Mains parts, pipes and a condensing unit at the back of a laboratory refrigerator need a cover that comes off for service, 1,000 a year. With x from the cabinet's middle and z from the ground, it lies on the flanges of a 650 mm wide shell, with M4 threads at x ±311, z 140, 500, 860 and 1,220, below a panel that starts at z 1,250 and above castor wheels 50 mm high that swing out under it. A fan of 180 mm bore blows warm air at it from x 0, z 190; a drip tray 440 mm wide and 40 mm high, standing at z 72.3, draws out through it but must stay in when the cabinet is rolled; a fan motor sticks out at x 0, z 1,038 into a 130 x 150 mm hood; a 5 mm reset button ends 2.5 mm inside it at x -10, z 550; and an M4 stud that earths the cover is welded into it from outside at x 230, z 1,160.

One flat sheet can do all this, as the shell's flanges support its long edges. It is 0.91 mm DC01, 646 x 1,191.5 mm, punched because most of its openings repeat, and powder coated. Its lower edge at z 58 clears the castor wheels.

The air leaves through 132 upright slots of 48 x 5 mm, in three rows. They open about 310 cm², against 254 cm² for the fan's bore, and are too narrow for a finger.

The tray's hatch is 444 x 43 mm and starts 4 mm above the tray's floor. This sill holds the tray when the cabinet rolls, and the user lifts the tray over it.

The motor's opening is 114 x 134 mm, which leaves an 8 mm border under the hood for its weld. An 8 mm hole lets a pen reach the reset button. Eight 5 mm holes take the M4 screws, and a 4.5 mm hole the earth stud.

CAD program (CadQuery, mm):

```python
"""Rear cover, drawn lying flat: y is the height from the ground, and the outer face is on z = 0."""

import cadquery as cq

T = 0.91
T_BASE = 2.28
W = 650
BASE_Z = 70
SCREW_X = W / 2 - 14
VENT_SLOT = (48, 5)
VENT_PITCH = 12
COVER_SCREWS = [(s * SCREW_X, z) for s in (-1, 1) for z in (140, 500, 860, 1220)]
COVER_Z = 58
COVER_TOP = 1250
HOOD = (130, 150, 30)
LINER_Z = 750
FAN_AT = (0, 288)
LIMIT_AT = (-10, -200)
TRAY = (440, 154, 40)
TRAY_LIFT = 4
UNIT_AT = (0, 230, BASE_Z + T_BASE)
COVER_STUD = (230, 1160)


def grown(size, by):
    return size[0] + 2 * by, size[1] + 2 * by


cover = (
    cq.Workplane("XY")
    .moveTo(0, COVER_Z)
    .rect(W - 4, COVER_TOP - COVER_Z - 0.5, centered=(True, False))
    .pushPoints(COVER_SCREWS)
    .circle(2.5)
    .pushPoints([COVER_STUD])
    .circle(4.5 / 2)
    .pushPoints([(LIMIT_AT[0], LINER_Z + LIMIT_AT[1])])  # over the limiter's reset button
    .circle(4)
    .pushPoints([(0, UNIT_AT[2] + TRAY_LIFT)])  # hatch for the drip tray
    .rect(TRAY[0] + 4, TRAY[2] + 3, centered=(True, False))
    .pushPoints([(FAN_AT[0], LINER_Z + FAN_AT[1])])
    .rect(*grown(HOOD, -8))
    .extrude(T)
)

# the condenser's outlet
cover = cover.cut(
    cq.Workplane("XY", origin=(0, 214, 0))
    .rarray(VENT_PITCH, VENT_SLOT[0] + 10, 44, 3)
    .slot2D(*VENT_SLOT, angle=90)
    .extrude(T)
)

result = cover
```
